This is the piston rod of a snow plow's swing cylinder, which has a 50 mm bore and a 186 mm stroke, pushes with up to 44 kN when the blade is struck, and must still pull 18 kN at 179 bar. Measured from the base eye's centre with the cylinder closed, the barrel's floor is at 40 mm and the centre of the rod's eye, 44 mm across, at 346 mm. The piston is 28 mm long, starts 10 mm from the rod's inner end, and has a 16 mm bore that widens to 20.6 mm at its outer face for an O-ring; a nut sits in a 12 mm recess on its inner side. Pressure can reach 225 bar, the outside is salted slush, and 1,000 are needed a year.

The pull limits the diameter. A 36 mm rod would leave only 17 kN at 179 bar, while a 32 mm rod leaves (1,963 - 804) x 17.9 = 20.7 kN. So 32 is the largest standard size that works, and I grind it to 31.9 to run in the gland. Fully out, at 532 mm between eyes, it is too stocky for Euler's formula, whose 370 kN would mean 460 MPa, past the yield of normalised C45 at about 305 MPa. Johnson's formula has it buckle at about 200 kN, over four times the push.

The length is 346 - 40 - 22 = 284 mm, with a flat end for the eye to be welded on.

The inner end steps down to 16 mm for 38 mm, to take piston and nut. At 225 bar the pull is 26 kN, or 166 MPa on an M16 thread. The push goes through the shoulder, a ring from 20.6 to 29.9 mm across, with 119 MPa. Behind it a 3 mm long taper leads the gland's seals on.

I choose C45, turned, ground and hard-chromed against grit and salt. It has to be preheated before the eye is welded.

The model, in CadQuery:

```python
"""Rod. z runs outward from its inner end, which is 40 mm from the base eye's centre when the cylinder is closed."""

import cadquery as cq

CLOSED = 346
ROD_D = 32
EYE_D = 44
CAP_T = 10
CAP_SPIGOT = 8
ROD_THREAD = 16
PISTON_AT = 10
PISTON_L = 28
RUN = 0.1
BARREL_AT = EYE_D / 2 + CAP_T
FLOOR_AT = BARREL_AT + CAP_SPIGOT
ROD_L = CLOSED - EYE_D / 2 - FLOOR_AT


def revolved(*profile):
    """A turned piece about z, from (diameter, height) points."""
    return (
        cq.Workplane("XZ")
        .polyline([(d / 2, z) for d, z in profile])
        .close()
        .revolve(360, (0, 0), (0, 1))
    )


d, shoulder = ROD_D - RUN, PISTON_AT + PISTON_L

result = revolved((0, 0), (ROD_THREAD - 3, 0), (ROD_THREAD, 1.5), (ROD_THREAD, shoulder), (d - 2, shoulder),
                  (d, shoulder + 3), (d, ROD_L), (0, ROD_L))
```
